The first joint of a robot arm turns by ±175° and twists the cables that run up from the socket in its base. Your part must hold those cables just behind the socket, so that neither twist nor pull reaches the contacts.

It sits in a round cable way, 32 mm in diameter, through a wall 8 mm thick; the socket's flange closes the outer end. Measured from the way's axis, seen from outside with x to the right and y up, the cables pass at:
- power, 6 mm diameter: (-5, -4)
- bus, 4 mm: (5, 7)
- Ethernet, 3.3 mm: (-5, 7)
- light lead, 2.1 mm: (5, -6)

The cables already have their contacts on when the part is fitted, so they can't be threaded through closed holes. Yearly need: 300.

A soft disc that fills the way can grip the cables and hold itself, with no screws. I cut it by laser from 6 mm NBR sheet, which leaves 2 mm of the wall's depth free.

The disc is 32.8 mm across, 0.8 mm more than the way, so it is squeezed in and friction keeps it from turning. That squeeze also closes it round the cables.

Each seat is 12% smaller than its cable: 5.28 mm for the power cable, for example. From every seat a slit runs out to the rim, so a cable with its contacts on goes in sideways. The slits are 40% of the cable's width, but at least 0.8 mm, much narrower than the seats, so the cables don't slip out again. How much twist the seats hold has to be tested with the real cables.

The part in OpenSCAD (millimetres):

```openscad
// Socket grip. Is squeezed into the cable way, behind the socket, and keeps the twist of J1 from its contacts

$fn = 96;

PINCH = 0.12;
SLIT = 0.4;
SOCKET_WAY = 32;
SOCKET_GRIP = 6;
SOCKET_SEATS = [
    [6, [-5, -4]],   // power
    [4, [5, 7]],     // bus
    [3.3, [-5, 7]],  // ethernet
    [2.1, [5, -6]],  // lead
];

// A round seat that pinches a cable, and the narrow slit by which it goes in.
module keyhole(d, spot, outward, reach) {
    slit = max(SLIT * d, 0.8);
    translate(spot) rotate(outward) {
        circle((1 - PINCH) * d / 2);
        translate([0, -slit / 2]) square([reach, slit]);
    }
}

linear_extrude(SOCKET_GRIP)
    difference() {
        circle(SOCKET_WAY / 2 + 0.4);
        for (seat = SOCKET_SEATS) {
            spot = seat[1];
            keyhole(seat[0], spot, atan2(spot[1], spot[0]), SOCKET_WAY / 2);
        }
    }
```
